Users trim our underwater vehicle by sliding small weights along a track under its belly, and by taking some off for fresh water. I need that weight: 0.15 to 0.17 kg in air, eight to a vehicle, 240 a year. The track is anodised aluminium with a flat face 14 mm wide. Its slot is 4.5 mm wide between lips 1.8 mm thick, and the channel behind is 7.4 mm wide and 5 mm deep, for M4 nuts. All eight have to fit in 420 mm of track. When the vehicle lies in its stand there is 13 mm free below the track's face, over a width of 52 mm. They live in seawater, get knocked on deck, and are moved with one hex key. Nothing should catch weed or lines.

Eight in 420 mm allows about 52 mm each, and the stand allows 13 mm of depth. A block of 40 × 50 × 10 mm fits both, with 3 mm free below. In 316 stainless steel it weighs 4 × 5 × 1 cm × 8.0 g/cm³ = 160 g, less 4 g for the hole and the rounded edges, which leaves 156 g. Lead would be smaller, but it is soft and would need a coating that survives the deck.

The block is sawn from 40 × 10 flat bar and has a single hole in the middle, 4.5 mm with a countersink 9.4 mm across. The M4 × 16 screw's head so lies 0.2 mm under the face and catches nothing. Its end passes through the nut and stops 0.6 mm short of the channel's floor, so the screw clamps the lips instead of jacking the weight off. Paint separates the block from the aluminium track. The nut and screw are bare steel, so they are bedded in insulating PTFE paste.

All the block's outer edges and corners are rounded to a radius of 2 mm. Left sharp from the saw, they would snag weed and lines, could cut hands and would soon lose their paint. The edges on the track's side are rounded too, so that they don't scrape its anodising when the weight is slid.

The model, in CadQuery:

```python
"""Keel weight, drawn upside down: z = 0 is the track's face, and z points away from the hull."""

import cadquery as cq

CLEAR = {2: 2.4, 2.5: 2.9, 3: 3.4, 4: 4.5, 5: 5.5}
SUNK = 0.2  # countersunk heads lie this far under the face
SINK = {d: 2.24 * d + 2 * SUNK for d in (3, 4)}
KEEL_W = 40
KEEL_L = 50
KEEL_T = 10

result = (
    cq.Workplane("XY")
    .box(KEEL_W, KEEL_L, KEEL_T, centered=(True, True, False))
    .edges()
    .fillet(2)  # sharp edges would catch weed and lines, cut hands and lose their paint
    .faces(">Z")
    .workplane(origin=(0, 0, KEEL_T))
    .cskHole(CLEAR[4], SINK[4], 90)
)
```
